We need 1,500 a year of the nut that keeps a handwheel on a valve's drive. Sites take it off with a spanner to fit their own wheel. It goes on an M30 x 1.5 brass spigot, 13.5 mm long with the first 2.5 mm relieved, and must stop on the shoulder at the spigot's foot, which is 35.7 mm over its corners. The wheel's hub, on a 32 mm hexagon just below, has 0.5 mm of play under that shoulder and must not lift off. The wheel is turned both ways, so the nut needs locking, without harm to the brass thread. It should be easy to see, and it stands in the wet.

Sawn from 46 mm hexagon bar, the nut needs only turning, threading and one cross hole. Free-cutting steel suits that. Orange paint protects its outside from the wet and makes it easy to see; the thread stays bare. Bare steel rusts in the wet, and faster against brass, so the nut could seize on the spigot: its thread and the set screw's get water-resistant grease when it is fitted, and again each time it has been off, which the valve's manual must tell the sites. A comment in the program calls for the paint and the grease.

At 46 mm across flats it reaches 5 mm beyond the drive's corners on each side and holds the wheel's hub down. It is 12 mm high, so the spigot passes right through.

Because it stops on the shoulder and not on the hub, the wheel can't clamp it. A tapped M4 hole in one flat takes a set screw with a brass tip, which locks the nut and spares the spigot's thread. The hole lies 7.5 mm up, well above the spigot's relief, so the tip lands on full thread.

The part in OpenSCAD (millimetres):

```openscad
// Wheel nut.

$fn = 96;

WHEEL_THREAD = 30;  // M30 x 1.5
WHEEL_NUT_AF = 46;
WHEEL_NUT_H = 12;
SET_D = 4;
SET_Z = 7.5;

eps = 0.01;

// A hexagon with its corners chamfered at 30 degrees on both ends.
module hexagon(flats, height) {
    r = flats / 2;
    drop = r * tan(30) / 4;
    intersection() {
        cylinder(d = flats / cos(30), h = height, $fn = 6);
        rotate_extrude()
            polygon([
                [0, 0],
                [r - 0.1, 0],
                [1.25 * r - 0.1, drop],
                [1.25 * r - 0.1, height - drop],
                [r - 0.1, height],
                [0, height]
            ]);
    }
}

module set_hole() {
    translate([0, 0, SET_Z])
        rotate([-90, 0, 0])
            cylinder(d = SET_D, h = WHEEL_NUT_AF / 2 + eps);
}

// Orange paint outside, none in the threads; water-resistant grease in both threads at every fitting
module nut() {
    difference() {
        hexagon(WHEEL_NUT_AF, WHEEL_NUT_H);
        translate([0, 0, -eps])
            cylinder(d = WHEEL_THREAD, h = WHEEL_NUT_H + 2 * eps);
        set_hole();
    }
}

nut();
```
